- Hinges a lift-up writing flap to a fixed rail, hidden under the flap's leather.
- The rail's top is 16.5 mm wide and 435.4 mm long. The flap is 434.5 mm wide, and its edge lies 0.5 mm from the rail.
- The flap has a 22 mm wooden border down each side, level with the writing surface. Between the borders is a step 390.5 mm wide that reaches 25 mm in from the hinged edge.
- Rail and step will be cut low enough for this part and 0.8 mm of leather, but no more than 1.5 mm below the surface.
- The flap weighs up to 0.5 kg. It is lifted by its far edge and may fold right back, 180°, many times a day.
- Nothing hard may be felt through the leather.
- Two per box, 400 a year.

A metal hinge would be felt through 0.8 mm of leather, so the flap turns on cotton cloth. It is 0.3 mm thick, which brings the covering to 1.1 mm and takes little from the flap. Strength is no problem: 5 N over a section of 390 x 0.3 mm is 0.04 N/mm².

The outline is a wide T. On the rail it is 434.5 mm long and covers the full 16.5 mm, for as much glue as possible. From the rail's edge it narrows to 390.1 mm, so that it drops between the flap's wooden borders with 0.2 mm to spare at each side, and it ends 0.2 mm short of the step's far edge.

It is glued to both sides except for 3 mm each way from the fold, so the bend is spread over free cloth. It is cut flat from the roll and needs no tool.

The model, in FreeCAD:

```python
"""Hinge cloth. It is left unglued for 3 mm each side of the flap's fold."""

import FreeCAD as App
import Part
from FreeCAD import Vector

WIDTH = 460
WALL = 12
FIT = 0.2
PLAY = 0.5
INSIDE = WIDTH - 2 * WALL
FOLD = 23.75
FLAP_W = INSIDE - 2 * 0.75
BORDER = 22
FLAP_START = FOLD + PLAY / 2
CLOTH = 0.3
CLOTH_LAP = 25
RAIL_BACK = 7

start = RAIL_BACK
length = CLOTH_LAP
thickness = CLOTH

inner = FLAP_W / 2 - BORDER - FIT
points = [
    (-inner, FIT - length),
    (inner, FIT - length),
    (inner, PLAY),
    (FLAP_W / 2, PLAY),
    (FLAP_W / 2, FLAP_START - start),
    (-FLAP_W / 2, FLAP_START - start),
    (-FLAP_W / 2, PLAY),
    (-inner, PLAY),
]
outline = Part.makePolygon([Vector(x, y, -thickness) for x, y in points + points[:1]])
result = Part.Face(outline).extrude(Vector(0, 0, thickness))
Part.show(result)
```
